- Job: stand two aluminium masts on a measuring machine's carriage. They carry a vertical ram's weight.
- Datum: carriage centre; x right, y rearward, in mm.
- The carriage top is flat, 286 wide, from an upright wall at y -91 to a removable rear plate at y 91. M8 threads: (0, -70), (±100, -70), (±100, 66).
- Bearing lock nuts, 21 across corners, stand on it at (±100, 0).
- Masts: 25 x 150 tubes, centred at (±130.5, 10).
- Flat cheeks lie against the carriage's ends at x ±143, and reach 61 above its top.
- Ram weight: 205 N down at y -200, through the masts.
- A drive rail's anchor needs M5 threads at (±15, -36.5); it pulls up with 950 N.
- An air regulator needs M4 threads at (-78, 68) and (-32, 68).
- Light, because it moves. 200 a year.

The masts need a broad foot that screws down and comes off again. I laser cut a 5052 plate, 286 x 180 x 10 mm, and weld the aluminium tubes to it. Threads are cut after welding, clear of the heat. The masts' outer faces are flush with the plate's ends, and the cheeks lie against both, so these two seams are bevelled before welding and ground flush after it.

The plate starts 2 mm behind the upright wall and ends at the rear plate's joint, so that plate can still be removed.

The ram's weight tips the masts forward with 205 x 0.21 = 43 N m. Screw rows 136 mm apart take this as about 320 N. The rail pulls upward in the middle, so one screw sits only 33.5 mm in front of its anchor.

Ten millimetres give the M5 anchor threads two diameters of length. Two 25 mm holes clear the lock nuts.

The part in CadQuery (millimetres):

```python
"""Mast base."""

import cadquery as cq

BOTH = (-1, 1)
CLEAR = {3: 3.4, 4: 4.5, 5: 5.5, 6: 6.6, 8: 9, 10: 11, 12: 13.5}

PAD_T, PAD_GAP, WALL = 16, 5, 16
OUTER = PAD_T + PAD_GAP + WALL  # a wall's outer face, from the guide
BEAM_W = 140
BEAM_H = 260
CARRIAGE_L = 286
CARRIAGE_Y, CARRIAGE_Z = BEAM_W / 2 + OUTER, BEAM_H / 2 + OUTER
X_PAD_X = 100
RAM_Y = -200
BASE_T = 10
BASE_SCREWS = [(0, -70), *[(s * 100, y) for s in BOTH for y in (-70, 66)]]
REGULATOR_AT = (-55, 68)
HANGER_Y = 112
HANGER_T = 12
RAIL_T = 5
ROLLER_D = 16
MOUNT_Y = 50
RAIL_Y = (ROLLER_D + RAIL_T) / 2
ANCHOR_Y = RAM_Y + HANGER_Y + HANGER_T + MOUNT_Y - RAIL_Y  # the Z drive's rail, from the carriage's middle
ANCHOR_SCREWS = [(s * 15, ANCHOR_Y) for s in BOTH]
REGULATOR_SCREWS = [(REGULATOR_AT[0] + s * 23, REGULATOR_AT[1]) for s in BOTH]

STUDS = [(s * X_PAD_X, 0) for s in BOTH]  # of the carriage's upper pads
FRONT_Y, REAR_Y = WALL - CARRIAGE_Y + 2, CARRIAGE_Y - WALL

base = (
    cq.Workplane("XY", origin=(0, 0, CARRIAGE_Z))
    .center(0, (FRONT_Y + REAR_Y) / 2)
    .rect(CARRIAGE_L, REAR_Y - FRONT_Y)
    .extrude(BASE_T)
    .edges("|Z")
    .fillet(6)
    .faces(">Z")
    .workplane(origin=(0, 0, 0))
    .pushPoints(STUDS)
    .hole(25)
    .pushPoints(BASE_SCREWS)
    .hole(CLEAR[8])
    .pushPoints(ANCHOR_SCREWS)
    .hole(5)
    .pushPoints(REGULATOR_SCREWS)
    .hole(4)
)

result = base
```
